On its left side, a hot-swap drive tray needs a sliding face between its steel wall and the wall of the server bay. Sizes are in mm: x outward from the steel wall, y rearward from the drive's front face, z up from the tray's underside.
- The bay's wall is at x 2.0.
- The steel wall is 0.8 thick and about 150 long. It offers two 3 mm holes, countersunk to 4.1 on the inside, at (y, z) 77, 7.25 and 140, 18.4, and a 3.8 x 3 slot at -2.4, 12.3.
- The drive passes 0.2 from the inside of that wall, from y 0 rearward.
- Drive screws at y 16.9 and 118.5, z 7.25, have heads 6 across that stand 1.0 out. They are fitted and removed with the rail in place.
- The rear end enters the bay first.
- Temperature up to 60 °C; plastics to UL 94 V-0.
- Yearly need: 200,000.

Only 2.0 mm is free, so this is a plain strip 1.8 mm thick with 0.2 mm of play to the bay. PC-ABS V0 meets the fire rating, and an open-and-shut mould makes the strip with 3 degrees of draft on its edges.

Separate screws or clips would need room that isn't there. Three 2.8 mm pegs are moulded on and heat-staked instead. Two fill the countersinks flush, so the drive slides past. The front one is ahead of the drive, so it can have a cap 0.7 mm high over the slot, and it slides there when the plastic outgrows the steel.

Notches 8.5 mm wide at the open bottom edge let the screws in and out. The heads stay 0.8 mm inside the sliding face.

The rear tip tapers in height, and its outer face slants in by 0.9 mm over the last 5 mm, as a lead-in.

CAD program (CadQuery, mm):

```python
"""Left rail. The result is mirrored, so x runs inward, against the brief: the sliding face is at x = -1.8."""

from math import atan2, cos, sin, sqrt, tan
import cadquery as cq

DRIVE_L = 147
DRIVE_HOLE_Z = 6.35
SCREW_YS = (DRIVE_L - 28.5 - 101.6, DRIVE_L - 28.5)
PAN_T = 0.8
PAN_R = 0.65
DRIVE_GAP = 0.3
DRIVE_SEAT = PAN_T + PAN_R - sqrt(PAN_R**2 - (PAN_R - DRIVE_GAP) ** 2)  # a square-edged drive lies on the foot of the bends
SCREW_Z = DRIVE_SEAT + DRIVE_HOLE_Z
FLANGE_Y = -8
EAR_Y = FLANGE_Y + PAN_T
LEFT_RAIL_T = 1.8
RAIL_FRONT = EAR_Y
RAIL_DRAFT = 3
LEFT_Z = (3, 21.5)
LEFT_END = 143.5
LEFT_TIP = [(137, LEFT_Z[0]), (LEFT_END, 5), (LEFT_END, 19), (141, LEFT_Z[1])]
LEAD_L = 5
LEFT_LEAD = 0.9
NOTCH_R, NOTCH_MOUTH, NOTCH_CROWN = 3.3, 8.5, 6.6
FLUSH_PEGS, PEG_D, PEG_HOLE, PEG_HEAD = [(77, SCREW_Z), (140, 18.4)], 2.8, 3, 4.1
FRONT_PEG = (-2.4, 12.3)
PEG_CAP_D = 4.4
PEG_CAP_H = 0.7
HEIGHT = 26


def rail_body(thickness, zs, tip, lead):
    """The outside of a rail, with its inner face on x = 0, notches for the heads of the drive's screws and a tapered tip."""
    end = max(y for y, z in tip)
    crown_z = SCREW_Z + NOTCH_R
    slope = atan2(crown_z - zs[0], (NOTCH_MOUTH - NOTCH_CROWN) / 2)
    setback = NOTCH_R * tan(slope / 2)  # from a corner of the crown to the ends of its rounding
    side_y = NOTCH_CROWN / 2 + setback * cos(slope)
    side_z = crown_z - setback * sin(slope)
    top_y = NOTCH_CROWN / 2 - setback

    outline = cq.Workplane("YZ").moveTo(RAIL_FRONT, zs[0])
    for y in SCREW_YS:
        outline = (
            outline.lineTo(y - NOTCH_MOUTH / 2, zs[0])
            .lineTo(y - side_y, side_z)
            .tangentArcPoint((y - top_y, crown_z), relative=False)
            .lineTo(y + top_y, crown_z)
            .tangentArcPoint((y + side_y, side_z), relative=False)
            .lineTo(y + NOTCH_MOUTH / 2, zs[0])
        )
    for y, z in tip:
        outline = outline.lineTo(y, z)

    body = (
        outline.lineTo(RAIL_FRONT, zs[1])
        .close()
        .extrude(thickness, taper=RAIL_DRAFT)
        .faces(">X")
        .edges("<Y")
        .chamfer(thickness / 4)
    )
    lead_in = (
        cq.Workplane("XY")
        .polyline([(thickness, end - LEAD_L), (thickness, end), (thickness - lead, end)])
        .close()
        .extrude(HEIGHT)
    )
    return body.cut(lead_in)


def rail_peg(shank, foot_d, head_d, head_h):
    """A staked peg from the origin along -x, its head widening from foot_d to head_d."""
    return (
        cq.Workplane("XY")
        .polyline(
            [
                (0, 0),
                (0, PEG_D / 2),
                (-shank, PEG_D / 2),
                (-shank, foot_d / 2),
                (-shank - head_h, head_d / 2),
                (-shank - head_h, 0),
            ]
        )
        .close()
        .revolve(360, (0, 0, 0), (1, 0, 0))
    )


rail = rail_body(LEFT_RAIL_T, LEFT_Z, LEFT_TIP, LEFT_LEAD)

# Two pegs are heat-staked flush into countersinks, and the front one over a slot ahead of the drive.
sink = (PEG_HEAD - PEG_HOLE) / 2
flush = rail_peg(PAN_T - sink, PEG_HOLE, PEG_HEAD, sink)
for y, z in FLUSH_PEGS:
    rail = rail.union(flush.translate((0, y, z)))
rail = rail.union(rail_peg(PAN_T, PEG_CAP_D, PEG_CAP_D, PEG_CAP_H).translate((0, *FRONT_PEG)))

result = rail.mirror("YZ")
```
